A spring pack presses a semiconductor disc through an aluminium sink. Pack and bolts are live against that sink, with 200 V peaks. This part keeps them apart and passes the force on.

Datum: the disc's axis on the sink's top face; y runs along the sink.
- Sink: 76 x 114 mm, with a central hole 6 mm wide and 4 mm deep
- Steel pad on the axis: 18 x 40 x 10 mm, with a 6 mm hole through it; it must stay centred and square
- On the pad: a pivot 3 mm high, then spring bars 18 x 106 mm, 16 mm high together
- Insulating tubes round the bolts: 14 mm outside, at y ±41, ending 14 mm above the sink
- Bolt heads on the top bar, turned from above
- Permanent load 8 kN; the pack loses 6.9 kN per mm of settling
- Air at 50 °C, and a warm sink
- Room: 36 x 120 x 40 mm
- Quantity: 3,000 a year

The floor of this tray is squeezed for the panel's whole life, so it must not creep. Every 0.05 mm of settling costs 6.9 x 0.05 = 0.35 kN, or 4% of the clamp force. I chose phenolic, a thermoset that stays hard when warm. The pad spreads 8 kN over 692 mm², which is 12 MPa on a 2.5 mm floor with solid metal beneath it.

A 5.9 mm peg on each side of the floor centres the housing on the sink and the pad on the housing. Both pegs are 3 mm long. The inside is 20 mm wide at the floor, so the 18 mm pad can turn by 3° at most.

The walls are 33 mm high and end 1.5 mm above the spring pack, which keeps about 1.2 mm of air at its sides and ends. Two 14.5 mm holes take the bolt tubes.

It is compression-moulded, with 2.5 mm walls and 1° of draft. The core forms the inside, and the mould parts at the rim.

The model, in CadQuery:

```python
"""Clamp housing."""

import cadquery as cq

SINK_L = 114
HOUSING_W, HOUSING_H, HOUSING_WALL, HOUSING_R, DRAFT = 26, 33, 2.5, 3, 1
PEG_D = 5.9
PEG_L = 3
CLAMP_PITCH = 82
SLEEVE_HOLE = 14.5
CLAMP_Y = (-CLAMP_PITCH / 2, CLAMP_PITCH / 2)


def drafted_block(width, length, radius, depth):
    # drawn at the rim, looking down: local x runs along the housing
    profile = cq.Sketch().rect(length, width).vertices().fillet(radius)
    return (
        cq.Workplane("YX", origin=(0, 0, HOUSING_H))
        .placeSketch(profile)
        .extrude(depth, taper=DRAFT)
    )


def housing_outside():
    peg = cq.Workplane("YX").circle(PEG_D / 2).extrude(PEG_L, taper=DRAFT)
    return drafted_block(HOUSING_W, SINK_L, HOUSING_R, HOUSING_H).union(peg)


cavity = drafted_block(
    HOUSING_W - 2 * HOUSING_WALL,
    SINK_L - 2 * HOUSING_WALL,
    HOUSING_R / 2,
    HOUSING_H - HOUSING_WALL,
)
inner_peg = (
    cq.Workplane("XY", origin=(0, 0, HOUSING_WALL))
    .circle(PEG_D / 2)
    .extrude(PEG_L, taper=DRAFT)
)
sleeve_holes = (
    cq.Workplane("XY")
    .pushPoints([(0, y) for y in CLAMP_Y])
    .circle(SLEEVE_HOLE / 2)
    .extrude(HOUSING_H, both=True)
)

result = housing_outside().cut(cavity).union(inner_peg).cut(sleeve_holes)
```
